- Purpose: carry an open cable passage of 57 mm through the sealed motor room of a robot's forearm. Coolant in the passage must not reach the motors.
- Datum: front end of the liner tube behind it, x = 0, forward positive. The liner's bore is 57 mm.
- Two walls hold the part, with bores of 60.2 mm: from x = 26 to 54 and from x = 413 to 423. The wrist closes on the face at x = 423.
- A motor's flat side stands 34.7 mm from the axis.
- Two motors' cables leave the passage near x = 277 through a 20 mm rubber sleeve. It leans forward at 30° to the axis and points down to the left.
- No load but the cables, which twist and rub inside.
- 3,000 a year.

This is a length of tube with one hole. Drawn 6061 tube of 60 × 57 mm gives the passage its full bore, and its 1.5 mm wall leaves 4.7 mm to the nearest motor. It only has to be sawn, milled and deburred, so that no sharp edge meets the cables.

At 422 mm it ends half a millimetre short of the liner at one end and of the wrist's face at the other, so neither can push on it. Its smooth bore continues the liner's, without a step for cables to catch on.

The tube stands in the two walls with 0.1 mm all round. That is room for adhesive, which both holds it and seals the motor room, so it needs no flange, thread or ring.

The sleeve's hole is milled aslant at 30° in a jig, as a twist drill would snatch in the thin wall, and so breaks through the wall as an oval about 40 mm long. The cables can then leave in a gentle bend. The sleeve is glued in as well. Left open between the cables, its 10.5 mm bore would let coolant run down to the motors. So once the cables are in, it is filled with flexible sealant, round and between all of them, for at least 20 mm of its length. The motors' power cores are insulated with PTFE, to which sealant does not stick, so the harness's designer is asked to have them etched over that stretch, and to leave off the wrap round the bundle there.

The model, in OpenSCAD:

```openscad
// Through pipe. It runs forward along z from its rear end, z = 0, which lies at x = 0.5 in the brief; here x points left and y up.

$fn = 96;
eps = 0.01;

passage = 57;
pipe_outside = 60;
pipe_width = 422;

// the wrist motors' cables leave the pipe through this sleeve, far forward to spread the cables' twist over a long stretch; sealant then fills its bore round and between them
outlet_outside = 20;
outlet_width = 34;
outlet_slant = 30;
outlet_roll = -45;
outlet_at = [25.5, 0, 270];

module ring(bore, outside, width) {
    difference() {
        cylinder(d = outside, h = width);
        translate([0, 0, -eps])
            cylinder(d = bore, h = width + 2 * eps);
    }
}

module outlet_seat() {
    rotate([0, 0, outlet_roll])
        translate(outlet_at)
            rotate([0, outlet_slant, 0])
                children();
}

difference() {
    ring(passage, pipe_outside, pipe_width);
    outlet_seat()
        cylinder(d = outlet_outside, h = 2 * outlet_width, center = true);
}
```
